The bait hopper of a radio-controlled boat needs a lid that lifts off by hand, yet lets the boat be carried with it on.

Datum: deck level, middle of the hopper mouth's forward edge; distances run aft.
- Mouth: 162 x 325 mm, corners R20.
- Round pods stand at each side, 89.7 mm off the centreline, and end at 293. Ahead of 56 a 6 mm blend joins them to the deck.
- The carrying handle crosses at 129. It arches at R143.3 to 33.3 mm above the deck, is 29 mm wide in the middle, and its feet are 46 mm wide at ±89.5.
- Magnets of 5 mm lie flush in the deck at ±85, at 95 and 279.
- A line arm begins at 327.
- Bait heaps above the deck. Height available: 60 mm.
- Rain and rough handling; 4,000 a year.

An arch suits both the heap and the handle: R147 outside with a 2.8 mm wall clears the handle's back by 0.9 mm and crowns 37 mm above the deck. It also stiffens a thin ABS moulding.

To carry the boat, fingers go through a slot 122 x 27 mm just ahead of the handle. A scoop in the back leads them into it. The skirts are notched 47.4 mm wide for the handle's feet.

The sides stand 89 mm off the centreline, between the pods, and the nose narrows to 82 mm to pass the blends. Behind the pods two ears reach out to 97 mm, so the cover cannot slide far forward. Four bosses hold 5 x 3 mm magnets over those in the deck.

For lifting it off, the sloping rear wall has a recess that is open inside, so that fingers hook under the wall's upper edge. The sides taper 2 degrees to leave the mould.

The model, in build123d:

```python
"""Cover. X to port, Y aft from the bow tips, Z up from the keels: the brief's datum lies at Y 167, Z 233."""

import math
from functools import cache
from build123d import *

LENGTH, BEAM, HEIGHT = 560, 370, 270
RIM_Z = 210
DECK_Z = 233
WALL, DRAFT = 2.8, 1.5
COVER_R, COVER_HALF, COVER_Y0, COVER_Y1, COVER_NOSE_HALF, COVER_NOSE_R = 147, 89, 164, 492, 82, 23
COVER_NOSE_Z, COVER_EDGE_R, COVER_LIP_R = 240, 4, 1
COVER_SLOT_W, COVER_SLOT_Y0, COVER_SLOT_Y1 = 122, 248, 275
SCOOP_HALF, SCOOP_Z = 80, 248
EAR_Y, EAR_HALF, EAR_R, COVER_BACK_RUN = 462, 97, 5, 36
GRIP_W, GRIP_Y, GRIP_Z = 50, 461, 253
MAGNET_D, MAGNET_T, MAGNET_X, MAGNET_YS = 5, 3, 85, (262, 446)
HANDLE_Y = 296
HANDLE_FOOT = 46


def tan(degrees):
    return math.tan(math.radians(degrees))


def level(z):
    return Plane.XY.offset(z)


def both(points):
    """The points and their mirror images in the centreline."""
    return [(side * p[0], *p[1:]) for side in (1, -1) for p in points]


def block(x0, x1, y0, y1, z0, z1):
    return Solid.make_box(x1 - x0, y1 - y0, z1 - z0, Plane((x0, y0, z0)))


def pad(x, y, width, length, radius, z0, z1, taper=DRAFT):
    """A rounded rectangle that has its size at z0 and narrows toward z1, or widens if the taper is negative."""
    grow = max(-abs(z1 - z0) * tan(taper), 0)
    wide, narrow = (z0, z1) if taper >= 0 else (z1, z0)
    with BuildPart() as part:
        with BuildSketch():
            size = (width + 2 * grow, length + 2 * grow)
            RectangleRounded(*size, radius + grow) if radius else Rectangle(*size)
        extrude(amount=abs(z1 - z0), taper=abs(taper))
    return Pos(x, y, wide) * Rot(X=0 if narrow > wide else 180) * part.part


def pin(x, y, d, z0, z1, taper=0.6):
    """A boss or a core pin that has its diameter at z0 and narrows toward z1."""
    base = Plane((x, y, z0), z_dir=(0, 0, z1 - z0))
    if not taper:
        return Solid.make_cylinder(d / 2, abs(z1 - z0), base)
    return Solid.make_cone(d / 2, d / 2 - abs(z1 - z0) * tan(taper), abs(z1 - z0), base)


def rod(x, z, d, y0, y1, taper=0):
    """The same along the boat."""
    base = Plane((x, y0, z), z_dir=(0, y1 - y0, 0), x_dir=(0, 0, -1))
    if not taper:
        return Solid.make_cylinder(d / 2, abs(y1 - y0), base)
    return Solid.make_cone(d / 2, d / 2 - abs(y1 - y0) * tan(taper), abs(y1 - y0), base)


def profile(points, x0, x1):
    """A side view (y, z), drawn across the boat."""
    with BuildPart() as part:
        with BuildSketch(Plane.YZ.offset(x0)):
            Polygon(*points, align=None)
        extrude(amount=x1 - x0, dir=(1, 0, 0))
    return part.part


def pair(shape):
    """A feature of the port side and its mirror image."""
    return [shape, shape.mirror(Plane.YZ)]


def magnet_places():
    return both([(MAGNET_X, y) for y in MAGNET_YS])


def ease(value, start, end):
    t = min(max((value - start) / (end - start), 0), 1)
    return t * t * (3 - 2 * t)


def cover_height(x, y):
    """An arch that sinks toward the nose, with a scoop that leads the fingers into the slot."""
    arch = HEIGHT - COVER_R + math.sqrt(COVER_R**2 - x**2)
    nose = COVER_NOSE_Z - 1.5 * (x / COVER_HALF) ** 2
    rise = lambda at: ease(at, COVER_Y0 - 45, COVER_SLOT_Y1 + 13)
    back = nose + (arch - nose) * (rise(y) - rise(COVER_Y0)) / (1 - rise(COVER_Y0))
    trough = COVER_NOSE_Z + (SCOOP_Z - COVER_NOSE_Z) * (y - COVER_Y0) / (COVER_SLOT_Y0 - COVER_Y0)
    return back + (trough - back) * ease(abs(x), SCOOP_HALF, 0) * ease(y, COVER_SLOT_Y1 + 3, COVER_SLOT_Y0 - 6)


@cache
def cover_back(skin):
    """All that lies under the cover's back."""
    sections, xs = [], range(-105, 106, 15)
    for y in range(COVER_Y0 - 4, COVER_Y1 + 12, 7):
        back = [(x, y, cover_height(x, y) - skin * math.hypot(1, x / COVER_R)) for x in xs]
        sides = Wire.make_polygon([back[-1], (xs[-1], y, RIM_Z), (xs[0], y, RIM_Z), back[0]], close=False)
        sections.append(Wire([Edge.make_spline([Vector(p) for p in back], parameters=list(xs)), *sides.edges()]))
    return Solid.make_loft(sections)


def cover_form(skin):
    half, nose, foot = COVER_HALF - skin, COVER_NOSE_HALF - skin, DECK_Z - bool(skin) * 0.1
    slope = COVER_BACK_RUN / (HEIGHT - DECK_Z)
    back = lambda z: COVER_Y1 - skin * math.hypot(1, slope) - (z - DECK_Z - 1) * slope
    with BuildPart() as form:
        with BuildSketch(level(foot)) as outline:
            Polygon((nose, COVER_Y0 + skin), (half, COVER_SLOT_Y0), (half, COVER_Y1 + 3), (-half, COVER_Y1 + 3), (-half, COVER_SLOT_Y0), (-nose, COVER_Y0 + skin), align=None)
            fillet(outline.vertices().group_by(Axis.Y)[0], COVER_NOSE_R - skin)
            fillet(outline.vertices().filter_by_position(Axis.Y, COVER_SLOT_Y0 - 1, COVER_SLOT_Y0 + 1), 300)
        extrude(amount=HEIGHT - DECK_Z + 5, taper=2)
        add(cover_back(skin), mode=Mode.INTERSECT)
        fillet([e for e in form.edges() if e.bounding_box().min.Z > DECK_Z + 2 and e.center().Y < COVER_Y1], COVER_EDGE_R - skin)
        # two ears reach down to the deck behind the pods; their tips are round
        ears = pad(0, EAR_Y + 20, 2 * EAR_HALF, 40 - 2 * skin, 0, foot, HEIGHT, 2)
        x, y = EAR_HALF + 0.2 - EAR_R, COVER_Y1 + 0.4 - EAR_R
        ears -= pair(block(x, BEAM, y, LENGTH, DECK_Z - 1, HEIGHT + 1) - pin(x, y, 2 * EAR_R, DECK_Z - 2, HEIGHT + 2, 1))
        add(ears & rod(0, HEIGHT - COVER_R, 2 * (COVER_R - skin - 0.15), EAR_Y - 1, LENGTH))
        add(profile([(back(HEIGHT + 5), HEIGHT + 5), (back(DECK_Z + 1), DECK_Z + 1), (back(DECK_Z + 1) + 0.1, DECK_Z - 1), (LENGTH, DECK_Z - 1), (LENGTH, HEIGHT + 5)], -BEAM, BEAM),
            mode=Mode.SUBTRACT)
    return form.part


def cover_slot(grow=0):
    return pad(0, (COVER_SLOT_Y0 + COVER_SLOT_Y1) / 2, COVER_SLOT_W + 2 * grow, COVER_SLOT_Y1 - COVER_SLOT_Y0 + 2 * grow, 7 + grow, HEIGHT + 5, DECK_Z + 2, 1)


def grip_window():
    """The rear grip is open toward the bow, so that the fingers hook under the rear wall's upper edge."""
    foot = GRIP_Z - WALL - 1
    side_view = [(GRIP_Y - 6, foot), (GRIP_Y - 0.1, foot), (GRIP_Y - 0.3, GRIP_Z), (GRIP_Y + 1, GRIP_Z), (GRIP_Y + 1, HEIGHT), (GRIP_Y - 6, HEIGHT)]
    return profile(side_view, -GRIP_W, GRIP_W) & pad(0, GRIP_Y, GRIP_W - 7, 20, 0, foot, HEIGHT, 2)


def cover_notch(grow=0):
    """Room in the cover's skirts for the handle's feet."""
    return pad(0, HANDLE_Y, 2 * COVER_HALF + 20, HANDLE_FOOT + 1.4 + 2 * grow, 0, DECK_Z - 1, HEIGHT, 2) & rod(
        0, HEIGHT - COVER_R, 2 * (COVER_R - WALL - 0.5 + grow), 0, LENGTH)


@cache
def make_cover():
    magnets = magnet_places()
    with BuildPart() as cover:
        add(cover_form(0))
        with BuildPart(mode=Mode.SUBTRACT):
            add(cover_form(WALL))
            add(pad(0, GRIP_Y + 10, GRIP_W + 2 * WALL, 20 + 2 * WALL, 3 + WALL, GRIP_Z - WALL, HEIGHT, -2), mode=Mode.SUBTRACT)
            add([pin(x, y, MAGNET_D + 2.2, DECK_Z, HEIGHT, -0.6) for x, y in magnets], mode=Mode.SUBTRACT)
        add(pad(0, GRIP_Y + 10, GRIP_W, 20, 3, GRIP_Z, HEIGHT, -2), mode=Mode.SUBTRACT)
        add(grip_window() & cover_form(WALL), mode=Mode.SUBTRACT)
        add([cover_slot(), cover_notch()], mode=Mode.SUBTRACT)
        outside = cover.faces().filter_by(lambda face: face.normal_at().Z > 0.5 and face.inner_wires())  # the back and the rear wall
        fillet([edge for face in outside for edge in face.inner_wires()[0].edges()], COVER_LIP_R)
        add([pin(x, y, MAGNET_D + 0.1, DECK_Z - 1, DECK_Z + MAGNET_T, 0) for x, y in magnets], mode=Mode.SUBTRACT)
        add([pin(x - math.copysign(0.6, x), y, MAGNET_D - 1.4, DECK_Z, DECK_Z + 6.4, 1) for x, y in magnets], mode=Mode.SUBTRACT)
    return cover.part


result = make_cover()
```
